A power socket is screwed to a milled aluminium pad on a motor's cover, and the joint between them must keep out coolant and oil mist (IP44). All sizes are centred on the socket's axis.

- Socket: flange 34.9 mm square, with a round body of 25.4 mm behind it that passes through the joint.
- Pad: flat, with a 26 mm hole for that body.
- Four M2.5 screws stand on a 27 mm square and pass through the joint.
- The screws are small, so the joint must seal under a light clamp.
- The cover reaches 90 °C.
- 600 a year.

Oil mist at 90 °C suits nitrile rubber, though the heat is near the top of its range. A 1 mm sheet takes up the flange's unevenness and needs to be squeezed only to about 0.8 mm, which four M2.5 screws manage.

The outline follows the flange and stands 0.6 mm out all round, 36.1 mm square. A small error in placing it then never leaves the flange's edge bare. The bore matches the pad's 26 mm hole, and 3.1 mm holes clear the screws.

Round each screw hole 3.0 mm of rubber is left to the corner, the narrowest place. That is three times the sheet's thickness, which a steel-rule die cuts cleanly. Such a die is cheap and cuts the whole outline in one stroke, so it soon pays at 600 a year.

The model, in FreeCAD:

```python
"""Motor receptacle gasket."""

import FreeCAD as App
import Part
from FreeCAD import Vector

MOTOR_SHELL = dict(flange=34.9, pitch=27, hole=26)
SHELL_HOLE = 3.1
GASKET_OVER = 0.6
SHELL_GASKET_T = 1


def shell_screws(shell):
    return [(x * shell["pitch"] / 2, y * shell["pitch"] / 2) for x in (-1, 1) for y in (-1, 1)]


def flange_plate(shell, over, bore, thickness):
    side = shell["flange"] + 2 * over
    plate = Part.makeBox(side, side, thickness, Vector(-side / 2, -side / 2, 0))
    corners = [e for e in plate.Edges if e.BoundBox.ZLength > thickness / 2]
    plate = plate.makeFillet((shell["flange"] - shell["pitch"]) / 2 + over, corners)
    holes = [Part.makeCylinder(bore / 2, thickness + 2, Vector(0, 0, -1))]
    for x, y in shell_screws(shell):
        holes.append(Part.makeCylinder(SHELL_HOLE / 2, thickness + 2, Vector(x, y, -1)))
    return plate.cut(holes)


gasket = flange_plate(MOTOR_SHELL, GASKET_OVER, MOTOR_SHELL["hole"], SHELL_GASKET_T)

result = gasket
Part.show(result)
```
